Design the lower, sliding member of a prosthetic shin that is adjustable in length. Datum: its lower end, z up, x forward.

- Below, it fits over an elastomer sleeve that wants a socket 35.1 (x) by 33, corners 9, up to z = 34, then a 32 mm round bore to z = 53. The weight rests on the step between them. Two M5 screws along x, at z = 6 and 20, hold it.
- Above, it slides in a nylon shin whose mouth moves between z = 42 and 122. That shin's bulkhead comes down to z = 195, and must stop there.
- An M14 screw on the axis reaches down to z = 58. It runs in a steel insert, M20 x 1.5 outside, 20 long, with four keys 2 wide and 8 long reaching to radius 11.
- An M5 pin from behind, its tip at x = -17, travels from z = 88 to 168 and must stop the slide there.
- Two rubber discs, 8 across and 4 thick, press it backward.

Loads: 130 N m fore and aft, 3,220 N along z. Rain and sweat. 100 a year.

With the socket so large, the collar keeps walls of only about 4 mm, and they must pass 130 N m into the column. I therefore mill the piece from 6061-T6 bar and powder-coat it, with thread, socket and bore masked.

The column is an octagon, 40 x 38, so it slides without turning. The 32 mm bore runs on up to the insert's thread, and the plain tube then works at 130 N m / 5,600 mm³ = 23 MPa. The pin's slot and four flutes raise that somewhat, which aluminium bears. The flutes, 8 mm holes drilled 92 deep from the top, lighten the thick corners.

The collar is 43 x 41 and runs out into the column below z = 42, clear of the other shin at its lowest. At 195 long, the column meets the bulkhead at the short end. The rear slot is 6 wide, and its top meets the pin at the long end.

Pockets 2.8 deep, 10 and 60 below the top, let the discs stand out by 1.2 mm; at 10 mm across they leave the rubber room to spread.

The model, in CadQuery:

```python
"""Inner shin."""

from math import radians, sqrt, tan
import cadquery as cq

CLEARANCE_HOLE = {3: 3.4, 4: 4.5, 5: 5.5}  # ISO 273, medium
HEAT_INSERT = {"rim": (3, 4, 3.8), "shin": (4, 5.6, 4.7), "tie": (4, 5.6, 8.1), "lock": (5, 6.4, 5.8)}  # brass heat-set inserts: thread, hole, length
KEY_INSERT_D = 20
KEY_INSERT_LENGTH = 20
KEYS, KEY_W, KEY_R, KEY_LENGTH = 4, 2, 11, 8  # its locking keys, as driven home: count, width, reach, length
SPACER_LENGTH = 35
SOCKET_X, SOCKET_Y, SOCKET_R, SOCKET_TOP, BORE_D = SPACER_LENGTH + 0.1, 33, 9, 112, 32  # the weight stands on the ledge between socket and bore
INNER_Z = 78
COLLAR_X, COLLAR_Y, COLLAR_R, COLLAR_EDGE = 43, 41, 14, 0.5
SHOULDER_FROM, SHOULDER_TO, SHOULDER_W = 34.5, 41.5, 2.2  # the collar runs out into the column
COLUMN_X, COLUMN_Y, COLUMN_CHAMFER, COLUMN_LEAD_IN = 40, 38, 8, 1
COLLAR_SCREWS = (84, 98)
THREAD_DEPTH = KEY_INSERT_LENGTH
FLUTES, FLUTE_D, FLUTE_R, FLUTE_DEPTH, DRILL_POINT = 4, 8, 15.5, 92, 140  # drilled from the top, to lighten the column's thick corners
SHORTER, LONGER = 20, 60  # travel of the shin
STOP_SLOT_W, STOP_RUN_OUT = 6, 2
GUIDE_PAD_DEPTHS = (10, 60)
PAD_POCKET_D, PAD_POCKET_DEPTH = 10, 2.8  # with room for the rubber to spread
SHIN_Z, SHIN_LENGTH = 140, 175
SHIN_TOP = SHIN_Z + SHIN_LENGTH
BULKHEAD_T = 6
LOCK_Z = 186
LOCK_D = HEAT_INSERT["lock"][0]
WHEEL_POCKET_DEPTH = 16
BULKHEAD_Z = SHIN_TOP - WHEEL_POCKET_DEPTH
INNER_LENGTH = BULKHEAD_Z - BULKHEAD_T - SHORTER - INNER_Z  # at its shortest the column meets the bulkhead


def column_section(z, grow=0.0):
    """The octagon on which the two shins slide."""
    x, y, corner = COLUMN_X / 2 + grow, COLUMN_Y / 2 + grow, COLUMN_CHAMFER + grow * (2 - sqrt(2))
    side = [(x, y - corner), (x - corner, y), (corner - x, y), (-x, y - corner)]
    points = side + [(u, -v) for u, v in side[::-1]]
    return cq.Wire.makePolygon([cq.Vector(u, v, z) for u, v in points], close=True)


def rounded_block(x, y, r, height):
    return cq.Workplane("XY").rect(x, y).extrude(height).edges("|Z").fillet(r)


def stop_slot():
    """In the column's rear wall: y, z. At full length the lock screw meets its top"""
    return (
        cq.Workplane("YZ")
        .center(0, LOCK_Z - INNER_Z + (LONGER - SHORTER - STOP_RUN_OUT) / 2)
        .slot2D(LONGER + SHORTER + STOP_RUN_OUT + LOCK_D, STOP_SLOT_W, 90)
        .extrude(-COLUMN_X)
    )


column = cq.Solid.makeLoft(
    [
        column_section(0, SHOULDER_W),
        column_section(SHOULDER_FROM, SHOULDER_W),
        column_section(SHOULDER_TO),
        column_section(INNER_LENGTH),
    ],
    True,
)
shin = (
    cq.Workplane(obj=column)
    .intersect(rounded_block(COLLAR_X, COLLAR_Y, COLLAR_R, INNER_LENGTH))
    .faces(">Z").edges().chamfer(COLUMN_LEAD_IN)
)

# the collar's socket for the sleeve
shin = (
    shin.cut(rounded_block(SOCKET_X, SOCKET_Y, SOCKET_R, SOCKET_TOP - INNER_Z))
    .faces("<Z").edges().chamfer(COLLAR_EDGE)
)
shin = shin.cut(cq.Workplane("XY").circle(BORE_D / 2).extrude(INNER_LENGTH - THREAD_DEPTH))

# the M20 x 1.5 seat of the key-locking insert
shin = (
    shin.cut(cq.Workplane("XY", origin=(0, 0, INNER_LENGTH)).circle(KEY_INSERT_D / 2).extrude(-THREAD_DEPTH))
    .faces(">Z").edges("%CIRCLE").chamfer(COLLAR_EDGE)
)

flute_end = INNER_LENGTH - FLUTE_DEPTH
flute = (
    cq.Workplane("XZ")
    .polyline([
        (0, flute_end - FLUTE_D / 2 / tan(radians(DRILL_POINT / 2))),
        (FLUTE_D / 2, flute_end),
        (FLUTE_D / 2, INNER_LENGTH),
        (0, INNER_LENGTH),
    ])
    .close()
    .revolve(360, (0, 0), (0, 1))
    .val()
)
shin = shin.cut(
    cq.Workplane("XY").polarArray(FLUTE_R, 45, 360, FLUTES).eachpoint(lambda loc: flute.moved(loc), True)
)

# ways for the insert's keys, each slot serving an opposite pair
for angle in range(0, 180, 360 // KEYS):
    shin = shin.cut(
        cq.Workplane("XY", origin=(0, 0, INNER_LENGTH))
        .slot2D(2 * KEY_R + KEY_W, KEY_W, angle)
        .extrude(-KEY_LENGTH - 1)
    )

shin = shin.cut(
    cq.Workplane("YZ")
    .pushPoints([(0, z - INNER_Z) for z in COLLAR_SCREWS])
    .circle(CLEARANCE_HOLE[5] / 2)
    .extrude(COLLAR_X, both=True)
)
shin = shin.cut(stop_slot())
shin = shin.cut(
    cq.Workplane("YZ", origin=(COLUMN_X / 2, 0, 0))
    .pushPoints([(0, INNER_LENGTH - depth) for depth in GUIDE_PAD_DEPTHS])
    .circle(PAD_POCKET_D / 2)
    .extrude(-PAD_POCKET_DEPTH)
)

result = shin
```
